A lid closes the top of an encoder's cover and brings in a 6 mm signal cable, watertight to IP55; 20,000 a year. Its datum is the middle of a 17 mm window, 9 mm deep, in a flat machined seat 27.2 mm wide at its narrow end. M2 threads lie at ±10 mm along the seat and ±10.8 across. The cable stands 2.8 mm toward the rear. It is sealed by a rubber bush, 9.2 mm wide and 3.6 high when free, under a PTFE washer and a nut with an M10 x 0.75 thread. A ring of 7.5 mm crimped on the cable below the lid must take any pull. An O-ring of 18 x 1 mm is to seal the seat. The motor's outside gets warm and is splashed.

The lid joins a flat cover to a round gland, with a nozzle below and a groove round it. Die casting in A380 gives all of that in one piece. Only the gland's pocket, its thread and the screw holes are machined, and paint protects it.

The plate is 28.5 x 27 mm and 4 mm thick, too thin for the gland by itself. An 11 mm nozzle therefore reaches 4 mm down into the window. Set 2.8 mm off centre, its edge lies 8.3 mm from the window's middle, which just clears the 8.5 mm radius.

The gland's pocket is 7 mm deep. Its 1 mm floor supports the bush and has a 6.5 mm hole, which the cable passes but the crimped ring does not.

The O-ring's groove is 0.8 mm deep, so the 1 mm cord is squeezed by a fifth. It lies outside the window and inside the screws, so the screw holes need no seal. Four countersunk M2 holes keep the heads flush. Sides lean by 2° to leave the die.

The model, in OpenSCAD:

```openscad
// Cover lid.

$fn = 96;

TAP_DRILL = 9.25;
M2_CLEAR = 2.2;
M2_SINK = 4;
LID = [28.5, 27, 4];
LID_SCREW = [10, 10.8];
LID_GLAND = 2.8;
LID_RING = [18, 1];
LID_GROOVE = [1.4, 0.8];
NOZZLE_D = 11;
NOZZLE_H = 4;
GLAND_THREAD = 10;
GLAND_TAPPED = 4.7;
GLAND_POCKET = 7;
CABLE_HOLE = 6.5;
CORNER = 1.2;
DRAFT = 2;
CHAMFER = 0.3;
eps = 0.01;

function corners(x, y) = [[x, y], [-x, y], [-x, -y], [x, -y]];

// A plate with its walls leaning in and its top edges chamfered.
module drafted_plate(size) {
    side = size[2] - CHAMFER * cos(DRAFT);  // height of the wall below the chamfer
    r_side = CORNER - side * tan(DRAFT);
    r_top = CORNER - size[2] * tan(DRAFT) - CHAMFER;
    hull()
        for (p = corners(size[0] / 2 - CORNER, size[1] / 2 - CORNER))
            translate(p) {
                cylinder(h = side, r1 = CORNER, r2 = r_side);
                translate([0, 0, side])
                    cylinder(h = size[2] - side, r1 = r_side, r2 = r_top);
            }
}

// A plate with a nozzle under it.
module outlet_casting(size, gland) {
    drafted_plate(size);
    translate([gland, 0, -NOZZLE_H])
        cylinder(h = NOZZLE_H, r1 = NOZZLE_D / 2 - 0.12, r2 = NOZZLE_D / 2);
}

module outlet_holes(size, gland, screw) {
    translate([gland, 0, 0]) {
        translate([0, 0, -NOZZLE_H - eps])
            cylinder(h = NOZZLE_H + eps, r1 = CABLE_HOLE / 2, r2 = CABLE_HOLE / 2 + 0.2);
        translate([0, 0, size[2] - GLAND_POCKET])
            cylinder(h = GLAND_POCKET + eps, d = TAP_DRILL);
        translate([0, 0, size[2] - GLAND_TAPPED])
            cylinder(h = GLAND_TAPPED + eps, d = GLAND_THREAD);
    }
    sink = (M2_SINK - M2_CLEAR) / 2;
    for (p = corners(screw[0], screw[1]))
        translate(p) {
            translate([0, 0, -eps])
                cylinder(h = size[2] + 2 * eps, d = M2_CLEAR);
            translate([0, 0, size[2] - sink])
                cylinder(h = sink + eps, r1 = M2_CLEAR / 2, r2 = M2_SINK / 2 + eps);
        }
}

module ring_groove() {
    inner = LID_RING[0] / 2 - 0.1;
    width = LID_GROOVE[0];
    depth = LID_GROOVE[1];
    rotate_extrude($fn = 192)
        polygon([
            [inner, -eps], [inner + width, -eps], [inner + width, 0],
            [inner + width - 0.05, depth], [inner + 0.05, depth], [inner, 0]
        ]);
}

difference() {
    outlet_casting(LID, LID_GLAND);
    ring_groove();
    outlet_holes(LID, LID_GLAND, LID_SCREW);
}
```
